A hard-case battery, 139 x 47 x 37 mm and 400 g, has to stay put on the flat floor of a small tracked carrier, yet come out by hand without tools. From the battery's centre, its long side lies across the vehicle. A 20 mm wide strap goes round battery and floor through two 5 x 24 mm slots in the floor, centred 26 mm ahead and behind. The floor is 5 mm thick and can be drilled. Its nearest screw heads are 50 mm behind the centre. The leads leave at one short end, about 20 mm above the battery's underside. Allow for knocks of 3 g and ramps of 15 degrees. Two a year, used outdoors on dry days.

The strap holds the battery down, so the tray only has to stop it sliding: 0.4 kg x 3 g is about 12 N. A low PETG box does that, printed on its underside without support.

Inside it is 140 x 48 mm, half a millimetre loose all round, so the battery lifts out with one hand. The walls are 3 mm thick and the tray is 16 mm high, its 3 mm base included. That holds the lower 13 mm of the battery and leaves 24 mm to grip.

Both long walls are cut away over 24 mm, down through the edge of the base, so the strap drops straight into the floor's slots and lies against the battery. At each short end a 14 mm wide ear carries one 4.5 mm hole, 79.5 mm from the centre. There a screw is reached with the battery in place, and none lies under it.

The model, in FreeCAD:

```python
"""Battery tray."""

import FreeCAD as App
import Part
from FreeCAD import Vector

BATTERY = (47, 139, 37)
TRAY_T = 3
TRAY_H = 16
TRAY_EAR = 14
STRAP_SLOT = (5, 24)
CLEAR = {3: 3.4, 4: 4.5, 5: 5.5}
TRAY_SCREW_Y = BATTERY[1] / 2 + TRAY_T + TRAY_EAR / 2


def centred_box(x, y, z, at=Vector(0, 0, 0)):
    return Part.makeBox(x, y, z, at - Vector(x / 2, y / 2, 0))


wide, long = BATTERY[0] + 1, BATTERY[1] + 1
tray = centred_box(wide + 2 * TRAY_T, long + 2 * TRAY_T, TRAY_H)
corners = [e for e in tray.Edges if abs(e.BoundBox.ZLength - TRAY_H) < 0.01]
tray = tray.makeFillet(TRAY_T, corners)

r = TRAY_EAR / 2
ears = Part.Wire([
    Part.LineSegment(Vector(r, -TRAY_SCREW_Y, 0), Vector(r, TRAY_SCREW_Y, 0)).toShape(),
    Part.Arc(Vector(r, TRAY_SCREW_Y, 0), Vector(0, TRAY_SCREW_Y + r, 0),
             Vector(-r, TRAY_SCREW_Y, 0)).toShape(),
    Part.LineSegment(Vector(-r, TRAY_SCREW_Y, 0), Vector(-r, -TRAY_SCREW_Y, 0)).toShape(),
    Part.Arc(Vector(-r, -TRAY_SCREW_Y, 0), Vector(0, -TRAY_SCREW_Y - r, 0),
             Vector(r, -TRAY_SCREW_Y, 0)).toShape(),
])
tray = tray.fuse(Part.Face(ears).extrude(Vector(0, 0, TRAY_T))).removeSplitter()

tray = tray.cut(centred_box(wide, long, TRAY_H, Vector(0, 0, TRAY_T)))
for side in (-1, 1):
    x = side * (BATTERY[0] / 2 + STRAP_SLOT[0])
    tray = tray.cut(centred_box(2 * STRAP_SLOT[0] + 1, STRAP_SLOT[1], TRAY_H, Vector(x, 0, 0)))
for side in (-1, 1):
    tray = tray.cut(Part.makeCylinder(CLEAR[4] / 2, TRAY_T + 2, Vector(0, side * TRAY_SCREW_Y, -1)))

result = tray.removeSplitter()
Part.show(result)
```
